A miniature air cylinder needs its open end closed and its rod guided. The datum is the cover's outer face, which lies against a retaining ring of 11.2 mm inner diameter.

- Housing: 13 mm bore for the first 1.3 mm behind the datum, then a cone narrowing at 15° per side.
- Rod: ground to 5.96 mm, greased, sliding 10 mm at 300 mm/s, 5 million cycles. Side load up to 155 N.
- Return spring: 11.1 mm outside, 9.6 mm inside, seated 1.7 mm behind the datum.
- The piston's 9.3 mm shoulder must stop 9.1 mm behind the datum, with up to 66 N.
- The chamber behind the cover isn't pressurised, but must breathe 25 cm³/s to the outside.

We need 3,000 a year, and the part should go in without a separate bearing.

Phosphor bronze runs well on a greased steel rod, so the cover itself is the bearing. It is turned, with the press rim and the reamed 6 mm hole cut in one chucking so that they are concentric.

The rim is 13.03 mm, a 0.03 mm press. A short 15° taper behind it meets the housing's cone and sets the depth. The flange is 1.7 mm thick and seats the spring.

From it an 8.4 mm nose runs inside the spring to 9.1 mm, where it stops the piston. The same length spreads the side load: 155 N over about 6 x 8 mm is 3.2 MPa on average. At full stroke the rod's 1.1 mm grinding undercut lies in the nose and carries nothing.

Two 1 mm vents, 9.6 mm apart, pass between the nose and the ring. The spring's end coil covers about half of each. The air then moves at some 32 m/s, which costs almost no force.

CAD program (FreeCAD, mm):

```python
"""Front cover. Its outer face is z = 0; the flange seats the spring, and the nose ends the stroke."""

import math
import FreeCAD as App
import Part
from FreeCAD import Vector

STROKE = 10
LEAD_IN = 0.3
BODY_L = 32.5
REAR_WALL = 2
SEAT_D = 13  # seat of the cover
CONE_ANGLE = 15  # the housing's cone, per side: it runs on from the seat with no ledge and stops the cover
GROOVE_W = 1.1
GROOVE_LIP = 0.9
CONE_SLOPE = math.tan(math.radians(CONE_ANGLE))
COVER_FLANGE, COVER_TAPER, COVER_NOSE_D, COVER_PRESS = 1.7, 0.4, 8.4, 0.03
VENT_D, VENT_PITCH = 1, 9.6  # the spring chamber breathes through the cover
RING_Z = BODY_L - GROOVE_LIP - GROOVE_W
ROD_D = 6
BOSS_L = 1.5
COLLAR_L = 0.8
WEAR_GROOVE_W = 2.1
SEAL_GROOVE_W = 2.2
LAND_L = 0.9
PILOT_L = 1.1
WEAR_GROOVE_Z = BOSS_L + COLLAR_L
SEAL_GROOVE_Z = WEAR_GROOVE_Z + WEAR_GROOVE_W + COLLAR_L
PISTON_L = SEAL_GROOVE_Z + SEAL_GROOVE_W + LAND_L
STOP_Z = REAR_WALL + PISTON_L + PILOT_L + STROKE
COVER_L = RING_Z - STOP_Z


def circles_at(part, z, d):
    """The round edges of diameter d at height z."""
    return [e for e in part.Edges if isinstance(e.Curve, Part.Circle) and abs(e.Curve.Center.z - z) < 1e-4 and abs(2 * e.Curve.Radius - d) < 1e-4]


rim = (SEAT_D + COVER_PRESS) / 2
flange = Part.makeCylinder(rim, COVER_FLANGE - COVER_TAPER, Vector(0, 0, COVER_TAPER - COVER_FLANGE))
taper = Part.makeCone(rim - COVER_TAPER * CONE_SLOPE, rim, COVER_TAPER, Vector(0, 0, -COVER_FLANGE))
nose = Part.makeCylinder(COVER_NOSE_D / 2, COVER_L, Vector(0, 0, -COVER_L))
cover = flange.multiFuse([taper, nose]).removeSplitter()
cover = cover.cut(Part.makeCylinder(ROD_D / 2, COVER_L + 2, Vector(0, 0, -COVER_L - 1)))
cover = cover.makeChamfer(LEAD_IN, circles_at(cover, -COVER_L, COVER_NOSE_D) + circles_at(cover, -COVER_L, ROD_D))
for y in (-VENT_PITCH / 2, VENT_PITCH / 2):
    cover = cover.cut(Part.makeCylinder(VENT_D / 2, COVER_L + 2, Vector(0, y, -COVER_L - 1)))

result = cover
Part.show(result)
```
